Axles in a construction toy need something that keeps them, and the wheels on them, from wandering endways. Children place it by hand and move it often.

- The axle is a cross, 4.7 mm over its tips, with arms 1.8 mm thick.
- It occupies one 8 mm step along the axle, between neighbours that may turn against it. Beside it, the next axle is 8 mm away and may carry the same piece.
- It bears on beams whose 4.9 mm holes open to 6.1 mm at the face.
- One end must also drop between four studs, 4.8 mm across on an 8 mm square, centred on the axle.
- It should slide under a push of about 10 to 30 N, and still do so after a few hundred moves.
- Dry classrooms. Each toy has nine, so 900,000 a year.

The grip must be firm yet last, so the hub itself should spring. PA6 is tough, slides well on plastic beams and bears repeated stretching. It is injection moulded, with a cross-shaped core from each end.

The piece is 7.8 mm long, leaving 0.2 mm in its 8 mm step. Two flanges, 7.4 mm across and 1 mm thick, bear on the beam outside the 6.1 mm counterbore and clear the next axle's bush by 0.6 mm. Between them the waist is only 6.2 mm across, and a slit 1 mm wide and 4 mm long lets it open.

Low ribs in the hole's tips grip the axle. They are moulded 0.06 mm tight, since nylon swells in room air and opens the hole by about half of that; the pieces are conditioned before packing. The slide force is to be tested.

One flange has four round bites that fit the studs.

The part in FreeCAD (millimetres):

```python
"""Bush."""

import FreeCAD as App
import Part
from FreeCAD import Vector

PITCH = 8
PLAY = 0.2  # between neighbouring pieces, and of a shaft in its hole
LEAD_IN = 0.3
BEAM_W = 7.4
BEAM_T = PITCH - PLAY
HOLE_D = 4.9
SLIT = 1
AXLE_D = HOLE_D - PLAY
AXLE_ARM = 1.8
CROSS_PLAY = 0.06  # of an axle's flanks and tips in a cross hole
CROSS_ARM, CROSS_D = AXLE_ARM + CROSS_PLAY, AXLE_D + CROSS_PLAY
LAND_GRIP, LAND_L, LAND_W = 0.03, 1.2, 0.6  # the first two are defaults for stiffer hubs: this bush has its own grip, and lands as long as itself
NYLON_GRIP = 0.06  # of a nylon hub's lands as moulded; it is conditioned before packing, and swells until half of this is left
FLANGE, WAIST_D, BUSH_SLIT_L = 1, 6.2, 4
STUD_D = 4.8


def centred_box(x, y, z):
    """A box with its middle at the origin."""
    return Part.makeBox(x, y, z, Vector(-x / 2, -y / 2, -z / 2))


def turned(profile):
    """A round body about z, from the (radius, z) corners of its section."""
    points = [Vector(r, 0, z) for r, z in profile]
    face = Part.Face(Part.makePolygon(points + points[:1]))
    body = face.revolve(Vector(0, 0, 0), Vector(0, 0, 1), 360)
    return body.rotated(Vector(0, 0, 0), Vector(0, 0, 1), 45)  # puts the seam between the arms of the cross


def cross(length, arm=CROSS_ARM, across=CROSS_D):
    """A bar with the section of the hole for a cross axle, or of the axle."""
    arms = centred_box(2 * across, arm, length).fuse(centred_box(arm, 2 * across, length)).removeSplitter()
    return arms.common(Part.makeCylinder(across / 2, length, Vector(0, 0, -length / 2)))


def lands(length, grip):
    """What stays in a cross hole to grip the axle: a low rib, its land, in each of its four tips."""
    ribs = centred_box(PITCH, LAND_W, length).fuse(centred_box(LAND_W, PITCH, length)).removeSplitter()
    core = Part.makeCylinder((AXLE_D - grip) / 2, length, Vector(0, 0, -length / 2))
    return ribs.cut(core.rotated(Vector(0, 0, 0), Vector(0, 0, 1), 45))


def cross_hole(land=LAND_L, grip=LAND_GRIP):
    """A cross hole that keys an axle with play, and grips it on the lands at its middle. Slit and nylon hubs, which give more, have longer lands."""
    return cross(2 * PITCH).cut(lands(land, grip))


def spool():
    """The body of a bush: two flanges on a slit waist, which springs on the axle."""
    half, outer, waist = BEAM_T / 2, BEAM_W / 2, WAIST_D / 2
    side = [(outer, half), (outer, half - FLANGE), (waist, half - FLANGE - LEAD_IN)]
    body = turned([(0, half), *side, *((r, -z) for r, z in reversed(side)), (0, -half)])
    return body.cut(centred_box(SLIT, PITCH, BUSH_SLIT_L))


part = spool().cut(cross_hole(BEAM_T, NYLON_GRIP))
studs = [
    Part.makeCylinder(STUD_D / 2, PITCH / 2, Vector(x, y, BEAM_T / 2 - PITCH / 4))
    for x in (-PITCH / 2, PITCH / 2)
    for y in (-PITCH / 2, PITCH / 2)
]
part = part.cut(studs)  # this flange fits between four studs

result = part.removeSplitter()
Part.show(result)
```
